A levelling instrument stands on three hardened steel balls of 8 mm, and this part carries one of them: it takes the upright force but must let the ball creep 0.15 mm in any direction as the body tips. Measured from the underside of the aluminium foot, the ball's lowest point is at 6.2 mm. The foot has a round boss there, 16 mm across, which can be bored to suit; at least 3 mm of metal must stay below. A drain channel 5 mm wide leaves the bore with its floor at 5.5 mm. The ball presses with 60 N all the time, outdoors in rain and cement dust. 4,000 are needed a year.

The contact decides the material. An 8 mm ball under 60 N touches a flat steel face over a circle of 0.12 mm radius, with a peak pressure of about 2,060 MPa. Steel starts to dent when that exceeds 1.6 times its yield, so about 1,300 MPa of yield is needed. Annealed stainless has a third of that or less; 420 can be hardened to reach it and still resists rain.

The part is a plain disc, 10 mm across and 2.7 mm thick, turned, hardened and then ground on top, because hardening may warp the face that sets the ball's height. It leaves 3 mm of boss around it and 3.5 mm of foot below. It has no drain hole, since the ball rests on the very centre. Instead the face stands 0.7 mm above the channel's floor, and water runs off sideways. A 0.3 mm chamfer leads it into the bore.

The model, in FreeCAD:

```python
"""Flat seat."""

import FreeCAD as App
import Part
from FreeCAD import Vector

LEG_D = 8
BALL_Z = 10.2
SEAT_D = 10
SEAT_FLOOR = 3.5


def make_flat_seat():  # hardened
    top = BALL_Z - LEG_D / 2
    seat = Part.makeCylinder(SEAT_D / 2, top - SEAT_FLOOR, Vector(0, 0, SEAT_FLOOR))
    bottom_edge = [e for e in seat.Edges if e.CenterOfMass.z < SEAT_FLOOR + 0.1]
    return seat.makeChamfer(0.3, bottom_edge)


result = make_flat_seat()
Part.show(result)
```
